- Carries 5.4 kg of electrical units above the plywood floor of a travelling case; the units' fixings need room beneath.
- Datum: tray centre; x right, y rearward, in mm.
- Floor: 599 x 659, its centre at (0, 30), with 5.5 holes at (±243, ±200).
- Every unit has two M4 screws, at these x: y pairs:
  - servo drives -180 to 180 in steps of 60: 140, 220
  - controller -160: 38, 128
  - relay -50: 35, 125
  - converter 40: 40, 120
  - mains terminals 150: 30, 100
  - power supply -172: -221.5, 25.5
  - logic supply -66: -219.5, -80.5
  - fuses 60: -55, 5
  - contactors -80 and -25: -59, 9
  - computers 45 and 165: -212.5, -87.5
- An M5 earth screw goes at (205, 30).
- Units cover x ±223, y ±227.
- Units are exchanged from above. Two trays a year.

Thirty-six unit screws must be undone from above, so each hole is 5.4 mm for a pressed-in M4 nut. That needs space below the sheet. I bend one 2 mm sheet of 5052 into a wide hat: a 460 x 460 mm deck, 20 mm high, with a 22 mm foot along each side. The feet take the four floor screws, and 18 mm stay free under the deck.

Taken as a beam between its legs, the deck sees the units' 53 N and its own 11 N: 64 N x 456 mm / 8 = 3.6 N m. That is 12 MPa, with at most about 3.7 mm of sag, so it needs no ribs.

The deck covers the units' footprint with a few millimetres to spare. All four bends are parallel, which keeps folding simple and leaves both ends open. The laser cuts every hole in the flat, so the many positions cost no drilling. The earth screw has its own 5.5 mm hole.

The model, in build123d:

```python
"""Tray."""

from build123d import *

TRAY, TRAY_Y, TRAY_T, TRAY_LIFT, TRAY_FOOT, EARTH_STUD = (460, 460), -30, 2, 20, 22, (205, 0)
UNITS = {"Servo drive": ((40, 70, 30), [(60 * k, 150) for k in range(-3, 4)]), "Motion controller": ((120, 80, 35), [(-160, 53)]),
         "Safety relay": ((45, 80, 70), [(-50, 50)]), "Converter": ((50, 70, 25), [(40, 50)]), "Mains terminals": ((60, 60, 30), [(150, 35)]),
         "Power supply": ((100, 237, 41), [(-172, -128)]), "Logic supply": ((97, 129, 30), [(-66, -180)]), "Fuse block": ((80, 50, 35), [(60, -55)]),
         "Contactor": ((45, 58, 60), [(-80, -55), (-25, -55)]), "Computer": ((115, 115, 50), [(165, -180), (45, -180)])}
CLEAR = {2: 2.4, 2.5: 2.9, 3: 3.4, 4: 4.5, 5: 5.5, 6: 6.6, 8: 9}
CLINCH_SHANK = 5.4
Z = Vector(0, 0, 1)
ON = (Align.CENTER, Align.CENTER, Align.MIN)


def corners(width, height, z=0):
    return [Vector(i * width / 2, j * height / 2, z) for i in (-1, 1) for j in (-1, 1)]


def facing(point, way):
    return Location(Plane(Vector(point), z_dir=way))


def corner(point):
    return vertices().sort_by_distance(Vector(point[:2]))[0]


def outline(*points):
    """A polygon; a third number is that corner's radius."""
    with BuildSketch() as sketch:
        Polygon(*[p[:2] for p in points], align=None)
        for p in points:
            if len(p) > 2:
                fillet(corner(p), p[2])
    return sketch.sketch


def bore(points, along, d, depth, lead=0):
    with Locations(*[facing(p, along) for p in points]):
        Cylinder(d / 2, depth, align=ON, mode=Mode.SUBTRACT)
        if lead:
            Cone(d / 2 + lead, d / 2, lead, align=ON, mode=Mode.SUBTRACT)


TRAY_SCREWS = corners(TRAY[0] + TRAY_FOOT + 4, TRAY[1] - 60)
UNIT_SCREWS = [(x, y + k * (size[1] / 2 + 5)) for size, spots in UNITS.values() for x, y in spots for k in (-1, 1)]

w, t = TRAY[0] / 2, TRAY_T
half = [(w + TRAY_FOOT, 0), (w + TRAY_FOOT, t), (w, t, t), (w, TRAY_LIFT, 2 * t)], [(w - t, TRAY_LIFT - t, t), (w - t, 0, 2 * t)]
other = lambda points: [(-p[0], *p[1:]) for p in points[::-1]]
with BuildPart() as tray:
    extrude(Plane.XZ * outline(*half[0], *other(half[0]), *other(half[1]), *half[1]), amount=TRAY[1] / 2, both=True)
    bore(TRAY_SCREWS, Z, CLEAR[5], t)
    bore([(EARTH_STUD[0], EARTH_STUD[1] - TRAY_Y, TRAY_LIFT)], -Z, CLEAR[5], t)
    bore([(x, y - TRAY_Y, TRAY_LIFT) for x, y in UNIT_SCREWS], -Z, CLINCH_SHANK, t)

result = tray.part
```
